Each film take-up has a row of up to thirty sprung fingers that press rollers on driven wheels. We need the bar that carries the row.

It spans two cheeks, 543 mm apart inside. Each is 4 mm thick and has a 5.5 mm hole on the bar's axis. From the front cheek's inner face, the finger blocks fill 450 mm, starting at 16 mm (left) or 22 mm (right). They are pushed on tightly over the front end, and none may turn on the bar. Two hanger plates, 2 mm thick, sit at 0 and 483 mm; the front one is held against turning. The openings in blocks and hangers will be made to suit your section; up to 14 x 14 mm fits.

Every finger pushes the bar away from the wheels with 12.1 N, along a line 37 mm beside its axis. The fingers are sprung and follow if the bar bows. Rooms are at 10 to 35 °C. We build 600 take-ups a year.

Thirty fingers load the bar with 30 x 12.1 = 363 N and twist it with 363 N x 37 mm = 13.4 N m. A square section passes that torque from the blocks to the front hanger without keys or set screws, so I use bright square bar of 304, sawn to 543 mm.

With 12 mm sides, and the load spread over the middle 450 mm of the span, it bows by 363 x (8 x 543³ - 4 x 543 x 450² + 450³) / (384 x 193,000 x 1,728) = 2.6 mm if its ends can tilt. A 10 mm bar would bow twice as far, and aluminium of the same size 2.8 times. The fingers follow the bow, but those in the middle press less; how much is to be tested.

Each end has an M5 thread in a hole 12 mm deep, for a screw through the cheek. At the front end all four sides are bevelled by 0.4 mm, because the tight blocks start there. The rear end needs no bevel.

The bevel is so small because it lies under the front hanger. A 1 mm bevel would take away half of the hanger's 2 mm grip. The 1 mm left would carry the torque on half of each side, 5.2 mm long, at 13,400 / (4 x 5.2 x 2.6 x 1) = 248 MPa, and 304 yields at about 210 MPa. With 0.4 mm, 1.6 mm of grip is left, at 155 MPa, and the bar's end is 11.2 mm wide, which still enters the tight blocks.

The model, in FreeCAD:

```python
"""Finger bar."""

import math
import FreeCAD as App
import Part
from FreeCAD import Vector

BACK = Vector(0, 1, 0)
FRONT = Vector(0, -1, 0)
ORIGIN = Vector(0, 0, 0)
SHAFT_THREAD = 5
SHAFT_THREAD_L = 12
TAKEUP_Y0 = 58
TAKEUP_Y1 = 601
TAKEUP_SPAN = TAKEUP_Y1 - TAKEUP_Y0
SQUARE = 12
SQUARE_R = 0.8
LEAD_IN = 0.4  # leaves 1.6 mm of full square in the 2 mm front hanger


def drill(shape, d, point, way, depth):
    return shape.cut(Part.makeCylinder(d / 2, depth, point, way))


def make_finger_bar():
    piece = Part.makeBox(SQUARE, TAKEUP_SPAN, SQUARE, Vector(-SQUARE / 2, 0, -SQUARE / 2))
    long_edges = [e for e in piece.Edges if abs(e.Length - TAKEUP_SPAN) < 1e-6]
    piece = piece.makeFillet(SQUARE_R, long_edges)

    side = LEAD_IN * math.sqrt(2)
    for turn in range(0, 360, 90):
        cutter = Part.makeBox(SQUARE, side, side, Vector(-SQUARE / 2, -side / 2, -side / 2))
        cutter.rotate(ORIGIN, Vector(1, 0, 0), 45)
        cutter.translate(Vector(0, 0, SQUARE / 2))
        cutter.rotate(ORIGIN, Vector(0, 1, 0), turn)
        piece = piece.cut(cutter)

    piece = drill(piece, SHAFT_THREAD, ORIGIN, BACK, SHAFT_THREAD_L)
    piece = drill(piece, SHAFT_THREAD, Vector(0, TAKEUP_SPAN, 0), FRONT, SHAFT_THREAD_L)
    return piece


result = make_finger_bar()
Part.show(result)
```
